Each crank of a walking toy ends in a disc that moves a foot round a circle of 4.5 mm radius. Distances are along the crank's axis, from the toy's middle plane outwards.

- Crank gear: face at 7.0, with a dog 1.2 mm wide and 1 high, out to radius 2.85, square to the throw.
- Axle: 3 mm hexagon, ending at 11.0. It drives the disc.
- Frame bearing: 6.4 mm bore, 7.6 to 10.0.
- Case wall: 11.25 to 12.5, with a 17.9 mm hole. It must keep the disc in.
- Foot: plate from 13.1 to 16.7, with an 8.2 mm hole.
- Cap that holds the foot on: slit stem 5.34 mm across, down to 12.05 when pushed home; its barbs, 6.04 mm across, must catch at 13.15.

Up to 33 N across the foot's pivot. Greased; 240,000 a year.

Journal, disc and pin are one acetal moulding that slides in the plastic frame and foot.

The 6.2 mm journal holds a hexagon socket, 0.06 mm tight on the axle. A notch in its end takes the gear's dog, so the disc goes on one way only.

The disc is 17.2 mm across, just enough to carry the pin, and fills the hole in the case. Behind the wall an 18.5 mm flange keeps it in.

The pin is a tube, 8 mm outside and 5.4 inside. With 33 N acting 2 mm from its root it bends at about 2 MPa. Inside, a ledge 3.5 mm from its end catches the barbs. The room behind that ledge opens through the disc's back, so the core can form it and the mould needs no slide.

The model, in CadQuery:

```python
"""Crank disc. The journal runs in the frame, the hollow pin carries a foot; the notch in the journal takes a dog of the crank gear.
Heights count outwards from the disc's back, which lies 10.2 mm from the toy's middle plane."""

import cadquery as cq

LEAD_IN = 0.3
PRESS = 0.06
RUN_PLAY = 0.2
THROW = 4.5
CRANK_GEAR_X = 7
AXLE_AF, AXLE_L = 3, 22
DOG_W = 1.2
DOG_L = 1
DISC_D = 17.2
DISC_X = 10.2
DISC_T = 2.75
FLANGE_D, FLANGE_T = 18.5, 0.8  # shut in behind the case's wall
JOURNAL_D = 6.2
PIN_D, PIN_L, PIN_BORE, PIN_DEPTH = 8, 3.7, 5.4, 4.7
CAP_LEDGE = 3.5
CAP_BARB = 0.32
BARB_ROOM_D = PIN_BORE + 2 * CAP_BARB + RUN_PLAY


def level(z, x=0):
    return cq.Workplane("XY", origin=(x, 0, z))


def lead_in(diameter, mouth, way=1):
    """The cone that chamfers the mouth of a hole which runs from the plane that way."""
    depth = 1.5 * LEAD_IN
    radius = diameter / 2 + LEAD_IN
    cone = cq.Solid.makeCone(radius, radius - depth, depth, cq.Vector(*mouth), cq.Vector(0, 0, way))
    return cq.Workplane(obj=cone)


def barb_rooms():
    """The room for a cap's barbs in a crank disc: open to the back under the ledge, and to the front where the journal stands behind it."""
    top = DISC_T + PIN_L

    def room(z, height):
        return level(z, -THROW).circle(BARB_ROOM_D / 2).extrude(height)

    def journal(z, height):
        return level(z).circle((JOURNAL_D + RUN_PLAY) / 2).extrude(height)

    back = room(0, top - CAP_LEDGE).cut(journal(0, top - CAP_LEDGE))
    front = room(top - PIN_DEPTH, PIN_DEPTH).intersect(journal(top - PIN_DEPTH, PIN_DEPTH))
    return back, front


journal_l, mouth = DISC_X - CRANK_GEAR_X, (-THROW, 0, DISC_T + PIN_L)
back, front = barb_rooms()

disc = (
    level(0).circle(DISC_D / 2).extrude(DISC_T)
    .union(level(0).circle(FLANGE_D / 2).extrude(FLANGE_T))
    .union(level(-journal_l).circle(JOURNAL_D / 2).extrude(journal_l))
    .union(level(DISC_T, -THROW).circle(PIN_D / 2).extrude(PIN_L))
    .faces("<Z or >Z").edges().chamfer(LEAD_IN)
    .cut(
        level(-journal_l)
        .transformed(rotate=(0, 0, 30))
        .polygon(6, AXLE_AF - PRESS, circumscribed=True)
        .extrude(AXLE_L / 2 + LEAD_IN - CRANK_GEAR_X)
    )
    .cut(lead_in(AXLE_AF, (0, 0, -journal_l)))
    .cut(
        level(-journal_l)
        .center(0, JOURNAL_D / 2)
        .rect(DOG_W + RUN_PLAY, JOURNAL_D)
        .extrude(DOG_L + RUN_PLAY)
    )
    .cut(level(DISC_T + PIN_L - PIN_DEPTH, -THROW).circle(PIN_BORE / 2).extrude(PIN_DEPTH))
    .cut(lead_in(PIN_BORE, mouth, -1))
    .cut(back)
    .cut(front)
)

result = disc
```
